A palletizing arm holds its tool level through a link between two pins 590 mm apart, and this rod is the middle of that link; 300 are needed a year. Measured from each pin's centre, a bought rod end reaches 50 mm along the link, with an M12 thread in its last 24 mm, right-handed at one end and left-handed at the other, and a lock nut 6 mm thick behind it. The link carries up to 2.7 kN in pull or push, and a fitter must be able to trim its length in place.

Push is the harder case. A 16 mm steel bar over 590 mm buckles at π² × 206,000 × 3,217/590² = 19 kN, seven times the load. C45 bar of that size needs only turning, threading and two pairs of flats.

The rod is 530 mm long. Each threaded end enters its rod end by 20 mm and leaves 4 mm for screwing in further. The weakest section is the 9.6 mm thread relief, which sees 2,700 N/72 mm² = 37 MPa.

One thread is right-handed and the other left-handed, so turning the rod changes the length without taking a pin out. One turn gives 3.5 mm. Flats 13 mm across and 16 mm long at both ends hold the rod while the lock nuts are tightened.

The model, in CadQuery:

```python
"""Rear tie rod."""

import cadquery as cq

UPPER_ARM = 590
PITCH = {3: 0.5, 4: 0.7, 5: 0.8, 6: 1, 8: 1.25, 10: 1.5, 12: 1.75, 16: 2}
ROD_D, ROD_SHOULDER, ROD_THREAD, ROD_FLATS = 16, 64, 34, 13

RELIEF_W = 4  # thread relief


def thread_end(d, tip, shoulder):
    """Profile of a male thread from its chamfered tip to the relief at its shoulder."""
    r, root, way = d / 2, d / 2 - round(0.7 * PITCH[d], 1), 1 if shoulder > tip else -1
    return [(root, tip), (r, tip + way * (r - root)), (r, shoulder - way * RELIEF_W), (root, shoulder - way * RELIEF_W), (root, shoulder)]


ROD_FLAT_L = 16


def tie_rod_profile(pins):
    """A rod between pins that far apart, from its middle; one thread is right-handed and one left-handed."""
    r, half = ROD_D / 2, pins / 2 - ROD_SHOULDER
    end = [(0, -half - ROD_THREAD), *thread_end(12, -half - ROD_THREAD, -half), (r - 0.5, -half), (r, 0.5 - half)]
    return end + [(radius, -z) for radius, z in end[::-1]]


def tie_rod(pins):
    half = pins / 2 - ROD_SHOULDER
    rod = cq.Workplane("XZ").polyline(tie_rod_profile(pins)).close().revolve(360, (0, 0), (0, 1))
    for start in (-half, half - ROD_FLAT_L):
        flats = (
            cq.Workplane("XY", origin=(0, 0, start))
            .pushPoints([(0, k * (ROD_FLATS / 2 + 5)) for k in (-1, 1)])
            .rect(40, 10)
            .extrude(ROD_FLAT_L)
        )
        rod = rod.cut(flats)
    return rod


def make_rear_tie_rod():
    return tie_rod(UPPER_ARM)


result = make_rear_tie_rod()
```
